- Leads a wire into a screw terminal's moving cage, and stops it from slipping in behind the cage.
- Datum: X forward from the rail's front face, with the cage run open; heights from the cage's edge toward the wire entry.
- Cage: X 8.15 to 24.35 and 13.5 wide outside; X 10.05 to 20.05 and 9.7 wide inside, where its corners have a radius of 2.9. It moves 7.45 forward as it clamps, and must take this part along.
- Wire mouth in the case: X 9.2 to 17.8, 9.4 wide. Its funnel begins 1.6 above the cage's edge.
- End wall of the case: 1.0 above the cage's edge.
- Room: X 2.8 to 33.2 over the whole travel; 13.8 wide between the cage's guides.
- Fixed tongue, against which the cage clamps the wire: X 17.98 to 19.5, 7 wide. It ends 0.8 above the cage's edge, so it stands in this part's opening over the whole travel.
- Touches live metal; -5 to 40 °C ambient plus 80 K.
- Supply: 4,000,000 a year.

Only 1.0 mm lies between cage and end wall, so the guard is a frame 0.8 thick that lies on the cage's edge; the wall keeps it there and no fastening is needed. Its opening, 10.55 x 9.7, leaves the cage's mouth free.

Two ribs, 6 wide and 1.1 deep, reach over the cage's back and front with 0.1 of play. They carry the guard along as the cage moves.

A tail 9.2 wide runs back to X 3. When the cage rises by 7.45, the tail follows and covers the space behind it. Its end then stands at X 10.45, so an empty terminal run shut still shows a slot of 1.25 at the mouth, too narrow for a thick wire.

A small ramp stands up into the case's mouth and slopes to the cage's inner face at X 10.05, so strands do not catch on the cage's edge behind them. In the cage's two rounded back corners up to 1.2 of the edge stays bare, and a loose strand can still catch there. The corners between the ramp's foot and the frame's sides must be filled to a radius of 2.5, no higher than the frame's 0.8 and sloping down to the cage. That leaves (2.9 - 2.5) x 0.414 = 0.17 bare, and clears the fixed tongue's edges by 0.18 with the cage run shut. Until then fine-stranded wire needs a ferrule. The part is moulded in flame-retardant polyamide, unfilled, which is tough in thin sections.

The model, in FreeCAD:

```python
"""Guard. A frame on the cage's rim, shut in by the case. Its tail shields the room behind the rising cage.

X is the brief's. Z runs toward the wire entry from the screw's axis, 4.4 below the cage's edge.
"""

import FreeCAD as App
import Part
from FreeCAD import Vector

PLAY = 0.1
SCREW_Y = 34.3
MOUTH = (9.2, 17.8)
FUNNEL_Y = 40.3
TONGUE_X = 18.74
TONGUE_T = 1.52
TONGUE_FACE = TONGUE_X + TONGUE_T / 2
CAGE_T = 1.9
CAGE_L = 8.8
CAGE_HALF = 5.8
CAGE_BACK = 9.1
GUARD_T = 0.8
INNER_LAP = TONGUE_FACE + 0.55 + CAGE_T / 2
OUTER_LAP = INNER_LAP + CAGE_T + 0.5


def block(x0, y0, x1, y1, z0, z1):
    return Part.makeBox(x1 - x0, y1 - y0, z1 - z0, Vector(x0, y0, z0))


back, front, wall = CAGE_BACK - CAGE_T / 2 - PLAY, OUTER_LAP + CAGE_T / 2 + PLAY, CAGE_T / 2
rim = CAGE_L / 2

guard = block(3, -4.6, back, 4.6, rim, rim + GUARD_T)
guard = guard.fuse(block(back, -CAGE_HALF - 0.5, front + 1, CAGE_HALF + 0.5, rim, rim + GUARD_T))
guard = guard.cut(
    block(MOUTH[0] + 3 * PLAY, wall - CAGE_HALF, INNER_LAP - wall, CAGE_HALF - wall, rim - 1, rim + GUARD_T + 1)
)

# the cage carries it by these two ribs
ribs = [
    block(back - 1, -3, back, 3, rim - 1.1, rim),
    block(front, -3, front + 1, 3, rim - 1.1, rim),
]

# a ramp leads the wire from the mouth's funnel into the cage
top, floor = FUNNEL_Y - SCREW_Y - PLAY, CAGE_BACK + wall
profile = Part.makePolygon([
    Vector(MOUTH[0] + PLAY, -4.6, top),
    Vector(MOUTH[0] + 3 * PLAY, -4.6, top),
    Vector(floor, -4.6, rim),
    Vector(MOUTH[0] + PLAY, -4.6, rim),
    Vector(MOUTH[0] + PLAY, -4.6, top),
])
ramp = Part.Face(profile).extrude(Vector(0, 2 * 4.6, 0))

result = guard.multiFuse(ribs + [ramp]).removeSplitter()
Part.show(result)
```
